An operator steers a hanging panel lifter by a handle whose arm, a 35 mm square tube, stands out from the front of a 90 mm high beam, and this part joins the two so that the handle can be unbolted. From the centre of the beam's front face, with x along the beam and z up, the arm is centred at (0, -2), M8 threads lie at (±50, -28) and (0, 29), and two hose fittings with nuts 25 mm across corners stand at (-50, -4) and (-80, 16). A pull of 400 N in any direction on the grips, 360 mm out and 280 mm above the arm, is the worst load; the handle works outdoors, and 150 are needed a year.

The grips are 456 mm from the joint in a straight line, so at its worst angle the pull bends it with 400 N × 456 mm = 182 N·m. Over the 57 mm between the upper and lower bolts, that puts 3.2 kN on the single upper one. Its plate bends at the arm's edge, 14 mm away. At 47 mm wide and 6 mm thick it sees about 160 MPa, well within S355.

The crossbar has it harder. A pull up and towards the beam puts 1.6 kN on each lower bolt, a sideways one puts 400 N × 360 mm / 100 mm = 1.44 kN on one of them, and the worst slant between the two makes √(1.6² + 1.44²) = 2.15 kN. The arm's edge is 32.5 mm away, and the crossbar, 38 mm wide, sees up to about 310 MPa there. That is still under the 355 MPa of S355, but leaves no room for a thinner plate or a longer handle.

The outline is an upside-down T, laser-cut. The upright part is 6 mm wider than the arm on each side, which leaves room for the weld. The crossbar is 130 mm long for the two lower bolts, and its upper edge stays at z = -18, so it passes about 1 mm below the nearer hose nut.

The bolt holes are 9 mm for M8. The handle is zinc plated after welding, and a 10 mm hole in the middle lets the bath run out of the tube.

The part in CadQuery (millimetres):

```python
"""Handle foot, lying on its back; origin at the centre of the beam's front face, x along the beam, y the beam's z, z out toward the arm."""

import cadquery as cq

BEAM = 90
HANDLE = 35
HANDLE_FOOT_L, HANDLE_FOOT_T = 130, 6
HANDLE_BOLTS = ((-50, -28), (50, -28), (0, 29))  # x, z from the beam's middle

foot = (
    cq.Workplane("XY")
    .center(0, -37)
    .rect(HANDLE_FOOT_L, 38)
    .extrude(HANDLE_FOOT_T)
    .union(cq.Workplane("XY").rect(HANDLE + 12, BEAM - 8).extrude(HANDLE_FOOT_T))
    .edges("|Z")
    .fillet(4)
    .faces(">Z")
    .workplane(origin=(0, 0, 0))
    .pushPoints(HANDLE_BOLTS)
    .hole(9)
    .faces(">Z")
    .workplane(origin=(0, 0, 0))
    .hole(10)  # drains the plating bath
)

result = foot
```
